Skeleton of a robot hand's palm; 300 a year. Datum: wrist face z = 0 on the hand's axis, x across, y toward the back.

- Wrist collar: recess 37.5 mm wide, floor at z = 13; four M3 screws at radius 14.5, at 0, 60, 120, 290°.
- Thumb stem: upright axis at (-11.5, -4.2); two bearings 15 × 21 × 4 between z = 24 and 40, a 21 mm worm wheel between them.
- Its worm: along x at y = 9.6, z = 32; bearings 11 mm, motor nose 12 mm; an upright 2 mm pin at x = 0.2, y = 3.4 holds the motor.
- Finger drives: x = -30, -10, 10, 30; backs at y = 13.75, 12.6 mm wide, 5.2 at the lower screw. Two M2 threads each, 38.5 mm (3.9 toward the middle) and 55.8 mm below knuckles at z = 127.5, 130, 127.5, 125.
- Circuit board: face at y = 16.3; M2 screws at x, z = (±21, 72), (0, 42.6).
- Back cover: bosses at y = 15.5; three M2 screws from the front at x, z = (-18.8, 80), (18.8, 77.6), (-1.2, 80).
- Back surround: boss at y = 16.3; a 2 mm screw from the front at x, z = (4, 22).
- Palm shell: an M2 screw from the front at x, z = (16, 43), into a face at y = -10.
- Within the foot: the wrist's plug, x = 0.7 to 6.5, y = -5.6 to 6.8, up to z = 19.8; a 12 mm thumb motor on the stem's axis, down to z = 16.6.
- Load: 147 N along y on one finger, at z = 166.

The thumb's worm must keep its 13.8 mm from the stem, and the finger drives their places beside it. One piece milled from 7075-T6 holds all these seats without joints between them.

A round foot, 7 mm thick, fits the collar's recess and takes the four M3 threads. From it rises a plate 7 mm thick. Each finger drive lies in a pocket with a 1.75 mm floor, countersunk for its screws from behind. Up to z = 85 the plate keeps its full thickness between the pockets, as ribs 7.3 mm wide that stiffen the thin floors. A window in the plate saves mass and gives room to tall parts on the board. The pocket at x = 10 runs 2 mm farther below its drive than the others, out into the window. Without that, a web only 0.3 mm thick and 5.25 mm high would stand between the two, too thin to mill soundly.

The stem's bearings share one bore, which ends at the top in a lip 0.8 mm thick. The boss round it has a wall of 1.2 mm. Two screw heads at its lower end keep the bearings in. The worm's stepped bore is entered from one side, so nose and bearing seats are cut in line.

The model, in CadQuery:

```python
"""Palm frame."""

import math
import cadquery as cq

FOOT_D, FOOT_Z, FOOT_TOP, FOOT_END = 37.5, 13, 20, 1.5  # the frame's register in the collar
FOOT_SCREW_R, FOOT_SCREW_ANGLES = 14.5, (0, 60, 120, 290)  # uneven, so that the collar fits one way only
COVER_SCREWS = ((-18.8, 80), (18.8, 77.6), (-1.2, 80))
POST_AT = (16, 43)
SURROUND_SCREW = (4, 22)
POST_END, BLOCK_FRONT, WELL_BACK, FRAME_FRONT, FRAME_BACK, BOARD_Y = -10, 1.3, 7.2, 8.5, 15.5, 16.3
FRAME_OUTLINE = ((-15, FOOT_TOP, 0), (11, FOOT_TOP, 0), (11, 39, 1.5), (22, 40, 3), (27.5, 48, 6), (33, 66, 6), (33, 95.5, 4),
                 (-33, 95.5, 4), (-33, 66, 6), (-28, 44, 6), (-21.5, 31, 0), (-15, 24.5, 0))
FRAME_WINDOW = ((-17, 46.5, 3), (17, 46.5, 3), (21.8, 56, 3), (21.8, 67.8, 1.6), (-21.8, 67.8, 1.6), (-21.8, 56, 3))
FRAME_RIB_TOP = 85  # the ribs between the actuators
BOARD_SCREWS = ((-21, 72), (21, 72), (0, 42.6))
MODULE = 0.7
WORM_D = 8
BEARING_D, BEARING_W, BEARING_AT = 11, 3, 6.6  # a pair of angular contact 718/5, face to face, from the worm's middle
NOSE_D = 12
MOTOR_AT = 9.9
MOTOR_PIN_AT = 11.7
MOTOR_PIN_R = 6.2
THUMB_WHEEL = (28, 6)
PLAY = 0.03
PRESS = 0.02
BOND = 0.02
LEAD_IN = 0.3
HOUSING_BACK = 13.75
HOUSING_END = -58.5
HOUSING_SCREWS = ((3.9, -38.5), (0, -55.8))
TAIL_X = 6.3
TAIL_Z = (-53.7, -34.5)
TONGUE_X = 2.6
TIP_PIN = 2
TIP_HOLE = TIP_PIN - PRESS
FINGERS = {"index": (-30, 127.5), "middle": (-10, 130), "ring": (10, 127.5), "little": (30, 125)}
PIVOT = (-11.5, -4.2)
STEM_BEARING = (21, 4)
STEM_BOSS_R = 11.7
STEM_Z = (24, 40)
STEM_LIP = (19.5, 0.8)
OPPOSITION_Z = 32
RING_SCREW_R = 12
RING_SCREWS = (45, 135)


def polar(r, angle, centre=(0, 0)):
    return centre[0] + r * math.cos(math.radians(angle)), centre[1] + r * math.sin(math.radians(angle))


def outline(corners):
    """A sketch through corners (u, v) or (u, v, radius)."""
    points, turns = [cq.Vector(c[0], c[1]) for c in corners], []
    for k, (p, c) in enumerate(zip(points, corners)):
        r = c[2] if len(c) > 2 else 0
        a, b = (points[k - 1] - p).normalized(), (points[(k + 1) % len(points)] - p).normalized()
        half = a.getAngle(b) / 2
        turns.append((p + a * (r / math.tan(half)), p + (a + b).normalized() * (r / math.sin(half) - r), p + b * (r / math.tan(half))) if r else (p,))
    edges = []
    for t, u in zip(turns, turns[1:] + turns[:1]):
        if len(t) > 1:
            edges.append(cq.Edge.makeThreePointArc(*t))
        if (t[-1] - u[0]).Length > 1e-6:
            edges.append(cq.Edge.makeLine(t[-1], u[0]))
    return cq.Sketch().face(cq.Wire.assembleEdges(edges))


def disc(r, *centres):
    return cq.Sketch().push(centres or [(0, 0)]).circle(r)


def oblong(u0, u1, v0, v1, r=0):
    return outline([(u0, v0, r), (u1, v0, r), (u1, v1, r), (u0, v1, r)])


def along(axis, sketch, start, end):
    """Extrudes a sketch along X (drawn in y, z), Y (drawn in x, z) or Z (drawn in x, y)."""
    plane, origin = {"X": ("YZ", (start, 0, 0)), "Y": ("XZ", (0, end, 0)), "Z": ("XY", (0, 0, start))}[axis]
    return cq.Workplane(plane, origin=origin).placeSketch(sketch).extrude(end - start)


class Bore:
    def __init__(self, at, way, d, depth, kind="drill", mouth=0):  # kind: drill, ream, tap, flat (bottomed) or bore; mouth: across its countersink
        self.at, self.way, self.d, self.depth, self.kind, self.mouth = at, way, d, depth, kind, mouth


X, Y, Z = cq.Vector(1, 0, 0), cq.Vector(0, 1, 0), cq.Vector(0, 0, 1)
THREAD_PITCH = {1.6: 0.35, 2: 0.4, 3: 0.5}


def thread_depth(bore):
    return bore.depth - 2 * THREAD_PITCH[bore.d]


def drill(body, bores):
    """Cuts holes; all but the flat-bottomed end in a drill's point, and a thread stands at its major diameter."""
    for b in bores:
        r = b.d / 2
        core = r - THREAD_PITCH[b.d] / 2 if b.kind == "tap" else r
        mouth = [(0, -1), (b.mouth / 2, -1), (b.mouth / 2, 0), (r, b.mouth / 2 - r)] if b.mouth else [(0, 0), (r, 0)]
        thread = [(r, thread_depth(b)), (core, thread_depth(b))] if b.kind == "tap" else []
        section = [*mouth, *thread, (core, b.depth), (0, b.depth + (0 if b.kind in ("flat", "bore") else 0.6 * core))]
        tool = cq.Workplane("XZ").polyline(section).close().revolve(360, (0, 0, 0), (0, 1, 0))
        place = cq.Location(cq.Plane(origin=b.at, normal=b.way))
        body = body.cut(cq.Workplane(obj=tool.val().moved(place)))
    return body


def centres(wheel):
    return (wheel[0] * MODULE + WORM_D) / 2


def drive_bores(centre, way, mouth):
    """The stepped bore for a motor's nose with its worm and bearings, which go in along `way` from `mouth` before the worm's middle."""
    at, step, end = cq.Vector(centre) - way * mouth, cq.Vector(centre) - way * MOTOR_AT, MOTOR_AT + BEARING_AT + BEARING_W
    return [Bore(at, way, NOSE_D + BOND, mouth - MOTOR_AT, "bore", NOSE_D + 2 * LEAD_IN), Bore(step, way, BEARING_D + BOND, end, "bore", BEARING_D + 2 * LEAD_IN), Bore(step, way, BEARING_D - 2, end + 0.4, "flat")]


OPPOSITION_Y = PIVOT[1] + centres(THUMB_WHEEL)


def foot_screws():
    return [polar(FOOT_SCREW_R, a) for a in FOOT_SCREW_ANGLES]


def housing_screws(x, z):
    return [(x - math.copysign(u, x), z + v) for u, v in HOUSING_SCREWS]


def ring_screws():
    """Their heads keep the lower stem bearing in."""
    return [polar(RING_SCREW_R, a, PIVOT) for a in RING_SCREWS]


def frame_bores():
    (x, y), (low, high), (lip, lip_t) = PIVOT, STEM_Z, STEM_LIP
    return [*drive_bores((x, OPPOSITION_Y, OPPOSITION_Z), -X, 11 - x),
            Bore((x, y, low), Z, STEM_BEARING[0] + BOND, high - low, "bore"), Bore((x, y, low), Z, lip, high - low + lip_t + 0.5, "flat"),
            Bore((x + MOTOR_PIN_AT, OPPOSITION_Y - MOTOR_PIN_R, high + lip_t), -Z, TIP_HOLE, high - low + lip_t + 1, "ream"),
            *[Bore((*p, FOOT_Z), Z, 3, 7.2, "tap") for p in foot_screws()], *[Bore((*p, low), Z, 2, 3.9, "tap") for p in ring_screws()],
            *[Bore((u, FRAME_BACK, v), -Y, 2.2, 2.6, "drill", 4.5) for fx, fz in FINGERS.values() for u, v in housing_screws(fx, fz)],
            *[Bore((x, FRAME_FRONT, z), Y, 2.2, FRAME_BACK - FRAME_FRONT + 0.3) for x, z in COVER_SCREWS],
            Bore((SURROUND_SCREW[0], BOARD_Y, SURROUND_SCREW[1]), -Y, 2.2, BOARD_Y - WELL_BACK + 0.3),
            *[Bore((x, BOARD_Y, z), -Y, 2, 5, "tap") for x, z in BOARD_SCREWS], Bore((POST_AT[0], POST_END, POST_AT[1]), Y, 2, 7, "tap")]


def make_palm_frame():
    """A foot in the collar, the thumb's bearing block with its motor's bore, and a plate that carries the four finger actuators."""
    (x, y), (low, high) = PIVOT, STEM_Z
    boss, top = STEM_BOSS_R, high + STEM_LIP[1]
    frame = along("Y", outline(FRAME_OUTLINE), FRAME_FRONT, FRAME_BACK)
    frame = frame.cut(along("Y", oblong(-40, 40, FRAME_RIB_TOP, 110), 0, HOUSING_BACK))
    for half, end, run_out in ((TAIL_X + 0.05, TAIL_Z[0], 0), (TONGUE_X + 0.3, HOUSING_END + 0.5, 2)):
        for name, (fx, fz) in FINGERS.items():  # the outer pockets run out through the edge, and the ring finger's into the window
            pocket = oblong(fx - half - 3 * (name == "index"), fx + half + 3 * (name == "little"), fz + end - 1.4 - run_out * (name == "ring"), 110, 1.6)
            frame = frame.cut(along("Y", pocket, 0, HOUSING_BACK))
    frame = frame.cut(along("Y", outline(FRAME_WINDOW), 0, 20))

    tab = BOARD_SCREWS[-1][1] + 2.6
    frame = (
        frame
        .union(along("Y", outline([(-11, FOOT_TOP), (11, FOOT_TOP), (11, 38.8), (2.6, 38.8), (2.6, tab, 2.6), (-2.6, tab, 2.6), (-2.6, 38.8), (-11, 38.8)]), HOUSING_BACK, BOARD_Y))
        .union(along("Y", disc(2.6, *BOARD_SCREWS[:-1]), HOUSING_BACK, BOARD_Y))
        .union(along("Y", outline([(-17.5, FOOT_TOP), (11, FOOT_TOP), (11, top), (x - boss, top), (x - boss, low), (-17.5, low)]), BLOCK_FRONT, FRAME_FRONT))
        .union(along("Y", outline([(-11, low + 1.2), (-11, 38.8), (x - boss + 0.4, 38.8), (x - boss + 0.4, low + 4.5), (x - boss + 2.6, low + 1.2)]), FRAME_FRONT, 12.5))  # round the far worm bearing
        .union(along("X", disc(BEARING_D / 2 + 0.9, (OPPOSITION_Y, OPPOSITION_Z)), x - boss + 0.4, -11))
        .union(along("Z", outline([(x - boss, y + 6.5), (x - boss, y - boss, boss), (x + boss, y - boss, boss), (x + boss, y + 6.5)]), low, top))
        .union(along("Y", disc(2.6, POST_AT), POST_END, FRAME_FRONT))
        .union(along("Z", disc((FOOT_D - 2 * PLAY) / 2), FOOT_Z, FOOT_TOP))
    )

    screw_relief = (
        cq.Workplane("XY")
        .pushPoints([polar(RING_SCREW_R / 2, RING_SCREWS[1], PIVOT)])
        .slot2D(RING_SCREW_R + 4.2, 4.2, RING_SCREWS[1])
        .extrude(low)
    )
    frame = (
        frame
        .cut(along("X", oblong(BOARD_Y, 30, 0, 30), -30, 30))
        .cut(along("Z", oblong(-8, 8.5, -9, WELL_BACK, 3.2), 0, low))
        .cut(along("Z", oblong(-20, FOOT_END, -20, -5), 0, low))
        .cut(along("Z", disc(boss + 0.2, PIVOT), 0, low))
        .cut(screw_relief)
    )
    for reach, floor in ((20, BLOCK_FRONT), (9.4, 3.5), (7.7, 6.6)):  # the wheel
        frame = frame.cut(along("Y", oblong(x - reach, x + min(reach, 14), low + STEM_BEARING[1], high - STEM_BEARING[1], 2.1), -20, floor))
    return drill(frame, frame_bores())


result = make_palm_frame()
```
